Two flippers, one on each side of a small robot, must swing together from one worm drive. The shaft that links them crosses the hull, and its positions are given from the middle plane. It runs in two 20 x 32 x 7 bearings whose outer faces lie 100 to each side. Outside them it carries a pinion with a 20 mm bore, 16.5 long, at either end, whose teeth have a 40 mm pitch circle and are centred at 113.75; the gear cases' walls stand at 119.5. The drive's clutch hub, also with a 20 mm bore, occupies 17.5 to 55 on one side. Hub and pinions have 6 mm keyways. The clutch slips at 60 N m, and all of that may go to one end while the worm pushes sideways with 1.9 kN at 44. The robot is short of mass. We need 40 a year.

Three keyed parts and two bearings on one diameter suggest a plain 20 mm bar, located by circlips and with no shoulders. It is 238.4 mm long, which leaves 0.3 mm to each gear case. Two circlips hold the clutch hub and one holds each pinion against its bearing.

An 11 mm bore, drilled from both ends, saves about 0.18 kg. The price is paid at the keyseats: 3.5 mm deep, they leave 1 mm of wall. There, 60 N m gives about 160 MPa of shear by the thin-tube formula. The worm's side force bends the shaft by 73 N m at the clutch hub's keyseat. When the nearer pinion takes all the torque, its teeth push with 3.2 kN, 17 mm outside the middle of the bearing, and can add 40 N m there: 113 N m in all, about 220 MPa. Together with the shear that amounts to some 350 MPa. I therefore choose 42CrMo4 bar bought at 30 HRC, which yields at about 700 MPa and needs no heat treatment after turning.

The pinions' keyseats are 19 mm long and start under the bearings, so the rounded run-out at their inner end takes no length from the key in the pinion.

The part in FreeCAD (millimetres):

```python
"""Cross shaft."""

import FreeCAD as App
import Part
from FreeCAD import Vector

THICK = 3.04
KEY_W = 6
KEY_SINK = 3.5
KEY_SHORT = 19
KEY_HUB = 32
CLIP_GROOVE = 1.3
CLIP_SEAT = {20: 19, 25: 23.9}
SHAFT_D = 20
SHAFT_BORE = 11
FRAME_IN = 66
FRAME_OUT = 100
PINION_L = 16.5
PINION_KEY = FRAME_OUT + PINION_L - 0.3 - KEY_SHORT / 2
SMALL = {"half": 19, "width": 12, "flange_t": 4, "nose": 26.5}
CONE_GAP = 1


def section(points):
    """Half the section of a round piece, from (diameter, z) or (diameter, z, chamfer)."""
    flat, out = [Vector(p[0] / 2, 0, p[1]) for p in points], []
    for k, p in enumerate(points):
        if len(p) > 2:
            for q in (flat[k - 1], flat[(k + 1) % len(flat)]):
                out.append(flat[k] + (q - flat[k]).normalize() * p[2])
        else:
            out.append(flat[k])
    return Part.Face(Part.makePolygon(out + out[:1]))


def key_outline(d, z, length, width=KEY_W, depth=KEY_SINK):
    x, r = d / 2 - depth, width / 2
    low, high = z - length / 2 + r, z + length / 2 - r
    a, b = Vector(x, r, low), Vector(x, r, high)
    c, e = Vector(x, -r, high), Vector(x, -r, low)
    return Part.Face(Part.Wire([
        Part.LineSegment(a, b).toShape(),
        Part.Arc(b, Vector(x, 0, high + r), c).toShape(),
        Part.LineSegment(c, e).toShape(),
        Part.Arc(e, Vector(x, 0, low - r), a).toShape(),
    ]))


def keyseat(d, z, length):
    return key_outline(d, z, length).extrude(Vector(KEY_SINK + 1, 0, 0))


def groove(d, z, way=1):
    """Section points, in rising z, of the circlip groove that begins at z."""
    low, high = sorted((z, z + way * CLIP_GROOVE))
    return [(d, low), (CLIP_SEAT[d], low), (CLIP_SEAT[d], high), (d, high)]


def hub_span(g):
    """Both ends of the clutch hub, from the middle of its wheel."""
    return -g["width"] / 2 - CONE_GAP - g["flange_t"], g["nose"]


wheel, clip = FRAME_IN - THICK - SMALL["half"], FRAME_OUT + PINION_L
low, high = hub_span(SMALL)
shaft = section([
    (SHAFT_BORE, -clip - 2.7), (SHAFT_D, -clip - 2.7, 0.5),
    *groove(SHAFT_D, -clip, -1),
    *groove(SHAFT_D, wheel - high, -1),
    *groove(SHAFT_D, wheel - low),
    *groove(SHAFT_D, clip),
    (SHAFT_D, clip + 2.7, 0.5), (SHAFT_BORE, clip + 2.7),
]).revolve(Vector(0, 0, 0), Vector(0, 0, 1), 360)
shaft = shaft.cut(keyseat(SHAFT_D, wheel - (low + high) / 2, KEY_HUB))
for s in (1, -1):
    shaft = shaft.cut(keyseat(SHAFT_D, s * PINION_KEY, KEY_SHORT))

result = shaft
Part.show(result)
```
